We need the pinion that carries the swing motor's torque down to the gear room of a 200 kg robot. All positions run from the motor's mounting face, along its shaft.

- Motor shaft: 35 mm, ending at 79; key 10 × 8 × 45 from 10 to 55; M8 thread in the tip.
- Lip seal for a 55 mm shaft at 10 to 18, and a ball bearing 55 × 80 × 13 at 148 to 161. Both already sit in the housing.
- Wheel: 102 teeth, module 2.5, 20°, 24 wide, at 190 to 214, on a centre distance of 150.
- A flat wall lies at 225.

Motor and pinion go in together, blind, through seal and bearing. Peak torque is 54 N m, top speed 2,500 rpm, both directions. Everything beyond the seal runs in grease. Quantity: 300 a year.

The centre distance fixes 18 teeth. Their tips measure 18 × 2.5 + 5 = 50 mm, so they pass freely through the 55 mm seal and bearing; a 20° cone then leads both onto the journal.

Peak tooth force is 54 / 0.0225 = 2.4 kN. Bending at the root is about 2,400 / (24 × 2.5 × 0.31) = 130 MPa, modest for case-hardened 16MnCr5, which also gives a hard track for the seal. The blank is turned and hobbed, then hardened and ground.

The teeth are 29 mm long and overlap the wheel at both ends. Behind them a 38 mm neck, just under the root diameter, gives the hob room to run out.

The bore ends on the shaft's tip, and a long M8 screw reaches it through the toothed end. Under its head, in the 15 mm counterbore, goes a bonded seal washer, 14 mm across and 1 mm thick: without it, grease could creep along the screw and out through the keyway to the motor, past the lip seal. Because the bore is blind, the keyway runs into a 6 mm relief groove where the slotting tool can stop. The wall there is still 5.9 mm.

CAD program (CadQuery, mm):

```python
"""J1 pinion."""

from math import acos, cos, degrees, pi, radians, sin, tan
import cadquery as cq

LEAD = 0.5
KEYS = {35: (10, 8, 5)}  # DIN 6885 by shaft: width, height, depth in the shaft

shaft = 35
key = (10, 55)  # from, to

module, pinion = 2.5, 18
BACKLASH = 0.1
J1_TEETH = (187, 216)
J1_PINION = [(17.5, 7), (27.5, 7), (27.5, 161), (25, 168), (19, 168), (19, 187), (25, 187), (25, 216), (7.5, 216), (7.5, 181), (4.5, 181), (4.5, 79), (17.5, 79)]
RELIEF_W, RELIEF_OVER = 6, 0.8  # groove in which the slotting tool runs out of a blind keyway


def polar(r, angle):
    return r * cos(radians(angle)), r * sin(radians(angle))


def teeth(workplane, module, count):
    """An involute wheel of 20 degrees with a tooth on +x."""
    pitch, alpha = module * count / 2, radians(20)
    base, tip, root = pitch * cos(alpha), pitch + module, pitch - 1.25 * module
    start = max(base, root)

    def half(r):
        a = acos(base / r)
        return degrees((pi * module / 2 - BACKLASH) / (2 * pitch) + tan(alpha) - alpha - tan(a) + a)

    middle, step = (start + tip) / 2, 360 / count
    wheel = workplane.moveTo(*polar(root, -half(start)))
    for k in range(count):
        mid = step * k
        if start > root:
            wheel = wheel.lineTo(*polar(start, mid - half(start)))
        wheel = (
            wheel.threePointArc(polar(middle, mid - half(middle)), polar(tip, mid - half(tip)))
            .threePointArc(polar(tip, mid), polar(tip, mid + half(tip)))
            .threePointArc(polar(middle, mid + half(middle)), polar(start, mid + half(start)))
        )
        if start > root:
            wheel = wheel.lineTo(*polar(root, mid + half(start)))
        wheel = wheel.threePointArc(polar(root, mid + step / 2), polar(root, mid + step - half(start)))
    return wheel.close()


def hobbed(module, count, z0, z1):
    rim = cq.Workplane("XY", origin=(0, 0, z0)).circle(module * (count / 2 + 2))
    return teeth(rim, module, count).extrude(z1 - z0)


# How far the hub's keyway reaches from the axis
key_w, key_h, key_depth = KEYS[shaft]
keyway_to = shaft / 2 + key_h - key_depth + 0.3

# Radius and start of the groove behind the pinion's keyway
r, start = keyway_to + RELIEF_OVER, key[1] + 1

body = (
    cq.Workplane("XZ")
    .polyline(J1_PINION)
    .close()
    .revolve(360, (0, 0, 0), (0, 1, 0))
    .faces("<Z")
    .edges()
    .chamfer(LEAD)
    .faces(">Z")
    .edges(cq.selectors.RadiusNthSelector(-1))
    .chamfer(1.5)
)
relief = cq.Workplane("XY", origin=(0, 0, start)).circle(r).extrude(RELIEF_W)
keyway = cq.Workplane("XY").box(keyway_to, key_w, start, centered=(False, True, False))

result = body.cut(hobbed(module, pinion, *J1_TEETH)).cut(relief).cut(keyway)
```
